The steel core of a cabinet transformer needs an earth connection for a push-on receptacle, 6.3 x 0.8 to IEC 61210. The fitter pushes the receptacle on from above.

The part sits on the core's end face, which is vertical, 45 mm deep and 16 mm high in its upper block. Measured from the bottom of that block, the lowest 3 mm belong to another weld. Above the top edge the space over the core is free. Outward, the cabinet leaves 7 mm from the end face, and the receptacle must stay inside that too. The core is built of 0.5 mm sheets on edge. The tab carries fault current until the installer's fuse clears. It is masked while the core is varnished. Quantity: 20,000 a year.

The receptacle fixes the thickness at 0.8 mm, so the whole part is stamped from 0.8 mm galvanised strip, with the blade as one end of it.

The plate is 15 mm wide. A dimple, 0.8 mm deep, touches the core and has a 2.4 mm hole in its floor, through which a plug weld is made from outside. The plate's outer face then stands 1.6 mm from the core.

The plate's lower edge is set 8.8 mm above the bottom of the block. The dimple's whole floor then bears on the core, the weld's hole ends 1.9 mm below the core's top edge, and the bend starts 1.2 mm above it. Set 1.5 mm higher, at 10.3 mm, the hole would end only 0.4 mm below the edge, and the floor would hang 0.7 mm past it.

Above the core's top edge the strip leans inward by 35 degrees. The blade and its receptacle rise over the core and stay inside the 7 mm. The blade is 6.3 mm wide and 8 mm long, with chamfered corners to start the receptacle and a 1.7 mm hole for its detent. At that hole the section is (6.3 - 1.7) x 0.8 = 3.7 mm².

Beside the blade stands a round-ended ear, 6 mm wide, and there is a 2.2 mm hole at the bend.

CAD program (OpenSCAD, mm):

```openscad
// Earth tab. Lies with its plate on z = 0; the dimple and the leaning tabs go below it.
// On the core, y points up, from the plate's lower edge, which is set 8.8 above the bottom of the block; z points outward.

$fn = 96;

EARTH_T = 0.8;
EARTH_R = 1.2;
EARTH_W = 15;
EARTH_H = 8.4;
EARTH_LEAN = 35;
EARTH_SHOULDER = 0.6;
FLAT_W = 6.3;
FLAT_L = 8;
FLAT_Y = 10.7;
FLAT_CHAMFER = 1;
FLAT_HOLE = 1.7;
FLAT_HOLE_AT = 3.7;
EAR_W = 6;
EAR_L = 7.4;
DIMPLE_D = 4.6;
DIMPLE_H = 0.8;
DIMPLE_HOLE = 2.4;
DIMPLE_Y = 7.4;
DIMPLE_Z = 4.1;
EYE_D = 2.2;

eps = 0.01;
spare = 1;          // extra length of the blank, trimmed off around the tabs
bend_steps = 24;

mid = EARTH_T / 2;
reach = (EARTH_R + mid) * tan(EARTH_LEAN / 2);
corner = EARTH_H + reach;
root = reach + EARTH_SHOULDER;

// Point at radius r and distance along the strip past the bend, a degrees into it.
function bend(r, a, along = 0) = [
    EARTH_H + r * sin(a) + along * cos(a),
    -EARTH_R + r * cos(a) - along * sin(a)
];

// Section of the bent strip, with its leaning leg of the given length.
module strip(leg) {
    inside = EARTH_R;
    outside = EARTH_R + EARTH_T;
    polygon(concat(
        [[0, 0]],
        [for (i = [0 : bend_steps]) bend(inside, EARTH_LEAN * i / bend_steps)],
        [bend(inside, EARTH_LEAN, leg), bend(outside, EARTH_LEAN, leg)],
        [for (i = [bend_steps : -1 : 0]) bend(outside, EARTH_LEAN * i / bend_steps)],
        [[0, EARTH_T]]
    ));
}

// Outline of the flat tab and the ear, from the shoulder at y = 0.
module fingers() {
    difference() {
        translate([FLAT_Y, 0])
            polygon([
                [-FLAT_W / 2, 0],
                [FLAT_W / 2, 0],
                [FLAT_W / 2, FLAT_L - FLAT_CHAMFER],
                [FLAT_W / 2 - FLAT_CHAMFER, FLAT_L],
                [-FLAT_W / 2 + FLAT_CHAMFER, FLAT_L],
                [-FLAT_W / 2, FLAT_L - FLAT_CHAMFER]
            ]);
        translate([FLAT_Y, FLAT_HOLE_AT])
            circle(d = FLAT_HOLE);
    }
    square([EAR_W, EAR_L - EAR_W / 2]);
    translate([EAR_W / 2, EAR_L - EAR_W / 2])
        circle(d = EAR_W);
}

module bent_plate() {
    difference() {
        rotate([90, 0, 90])
            linear_extrude(height = EARTH_W)
                strip(EARTH_SHOULDER + FLAT_L + spare);

        // waste around the tabs
        translate([0, corner, mid])
            rotate([-EARTH_LEAN, 0, 0])
                translate([0, root, 0])
                    linear_extrude(height = EARTH_T + 2 * spare, center = true)
                        difference() {
                            translate([-spare, 0])
                                square([EARTH_W + 2 * spare, FLAT_L + 2 * spare]);
                            fingers();
                        }
    }
}

difference() {
    union() {
        bent_plate();
        translate([DIMPLE_Y, DIMPLE_Z, 0])
            rotate_extrude()
                polygon([
                    [0, -DIMPLE_H],
                    [DIMPLE_D / 2, -DIMPLE_H],
                    [DIMPLE_D / 2 + DIMPLE_H, 0],
                    [DIMPLE_D / 2 + DIMPLE_H, eps],
                    [0, eps]
                ]);
    }

    // dimple
    translate([DIMPLE_Y, DIMPLE_Z, EARTH_T - DIMPLE_H])
        cylinder(h = DIMPLE_H + eps, r1 = DIMPLE_D / 2, r2 = DIMPLE_D / 2 + DIMPLE_H + eps);
    translate([DIMPLE_Y, DIMPLE_Z, 0])
        cylinder(h = 4 * (EARTH_T + DIMPLE_H), d = DIMPLE_HOLE, center = true);

    // eye in the bend
    translate([FLAT_Y, EARTH_H, mid])
        rotate([-EARTH_LEAN / 3, 0, 0])
            cylinder(h = 10 * EARTH_T, d = EYE_D, center = true);
}
```
